The rod end of a grapple's cylinder needs a closure that guides the rod, seals it and comes out for new seals.

Rod: 29.95, chromed. Barrel: 60 outside. Looking in from its open end, there is an M55 × 1.5 thread 13 long (core 53.4), a 3 mm relief groove, a 3 mm cone from 53.4 to 52, then a smooth seat of 52 down to 35 deep, then the 50 bore. A 6 mm oil port opens into the seat, centred 31 deep, and must stay free. At full stroke the piston stops 39 deep.

Bought parts to house: a guide band 30 × 33 × 9.7, a rod seal 30 × 38 × 5, a wiper 30 × 36 and an O-ring 48 × 2 toward the barrel. Pressure reaches 250 bar. Dirt clings to the rod, and side loads come from the jaws.

Pressure acts out to the 52 seat: 1,417 mm² × 25 MPa = 35 kN on the thread. With 8.5 mm of full thread that is about 50 MPa in shear, so ductile iron will do. It is turned from continuous-cast bar, with all seats and grooves in one chucking, so rod and barrel stay in line.

The gland goes 34 in, and a 4 mm flange of 60 stops it on the barrel's end. From the oil outward come guide band, rod seal and wiper. The bore is 30.2, so the rod touches the band and not the iron. The innermost 6 mm are only 42 across, which leaves a ring of oil under the port.

The outermost 3 mm, beyond the wiper, are opened to 33. At 30.2 they would be only 0.125 from the rod, trap the scraped-off dirt against the chrome and leave the wiper's lip no room. A shoulder of 1.5 still holds the wiper.

The O-ring sits in a groove of 48.7 on the seat's part. It stands about 52.7 high and so passes the thread's 53.4 core without being cut. Two 4 mm holes in the outer face take a pin spanner.

The part in build123d (millimetres):

```python
"""Gland. z = 0 is its inner end, 34 deep in the barrel; z points outward, to the barrel's open end and the flange."""

from math import cos, radians, sin, tan
from build123d import *

def polar(r, angle, about=(0, 0)):
    return about[0] + r * cos(radians(angle)), about[1] + r * sin(radians(angle))


def pattern(pcd, count, start=0):
    return [polar(pcd / 2, start + 360 * k / count) for k in range(count)]


BREAK, LEAD_IN = 1, 0.5  # chamfers on shaft ends and in bores
BARREL_D = 60
ROD_D = 29.95
GLAND_IN, GLAND_L = 34, 38
GLAND_THREAD = 55
GLAND_THREAD_L = 13
GLAND_SEAT = 52
BAND_T = 1.5
GLAND_BAND, GLAND_SEAL, GLAND_WIPER = (3, 10, 30 + 2 * BAND_T), (18, 6, 38), (31, 4, 36)
GLAND_MOUTH = (35, 3, 33)  # room for the wiper's lip, and a way out for the dirt
SEAL_W = 2.65  # for an O-ring of cord 2
GLAND_ORING = (10, SEAL_W, 48.7)
SPANNER_PCD = 48
SPANNER_D = 4
SPANNER_DEPTH = 4


def section(*runs):
    """The half section of a turned piece, from (radius, z) points."""
    with BuildSketch(Plane.XZ) as sketch:
        Polygon(*[point for run in runs for point in run], align=None)
    return sketch.sketch


def groove(start, width, floor_d, face_d):
    return section([(floor_d / 2, start), (face_d / 2, start), (face_d / 2, start + width), (floor_d / 2, start + width)])


def outside(d, start, end, lead=BREAK):
    return [(d / 2 - lead, start), (d / 2, start + lead), (d / 2, end - lead), (d / 2 - lead, end)]


def inside(d, start, end, lead=LEAD_IN):
    return [(d / 2 + lead, end), (d / 2, end - lead), (d / 2, start + lead), (d / 2 + lead, start)]


DOWN = (Align.CENTER, Align.CENTER, Align.MAX)


def drill(d, depth, point=None):
    """A hole from each current location, down its z; point is the angle of its floor."""
    Cylinder(d / 2, depth, align=DOWN, mode=Mode.SUBTRACT)
    if point:
        with Locations((0, 0, -depth)):
            Cone(0, d / 2, d / 2 / tan(radians(point / 2)), align=DOWN, mode=Mode.SUBTRACT)


GLAND_THREAD_FROM = GLAND_IN - GLAND_THREAD_L
GLAND = [*outside(42, 0, 0)[:2], (21, 6), *outside(GLAND_SEAT - 0.06, 6, 0)[:2], (GLAND_SEAT / 2 - 0.03, GLAND_THREAD_FROM), (GLAND_THREAD / 2, GLAND_THREAD_FROM + 1.5), (GLAND_THREAD / 2, GLAND_IN),
         (BARREL_D / 2, GLAND_IN), *outside(BARREL_D, 0, GLAND_L)[2:]]
GLAND_BORE = inside(ROD_D + 0.25, 0, GLAND_L)
GLAND_RELIEF = (GLAND_IN - 3, 3, GLAND_THREAD - 2.4)

with BuildPart() as part:
    revolve(section(GLAND, GLAND_BORE), Axis.Z)
    for size in (GLAND_BAND, GLAND_SEAL, GLAND_WIPER, GLAND_MOUTH):
        revolve(groove(*size, ROD_D), Axis.Z, mode=Mode.SUBTRACT)
    for size in (GLAND_ORING, GLAND_RELIEF):
        revolve(groove(*size, GLAND_THREAD + 1), Axis.Z, mode=Mode.SUBTRACT)
    with Locations([(x, y, GLAND_L) for x, y in pattern(SPANNER_PCD, 2)]):
        drill(SPANNER_D, SPANNER_DEPTH)

result = part.part
```
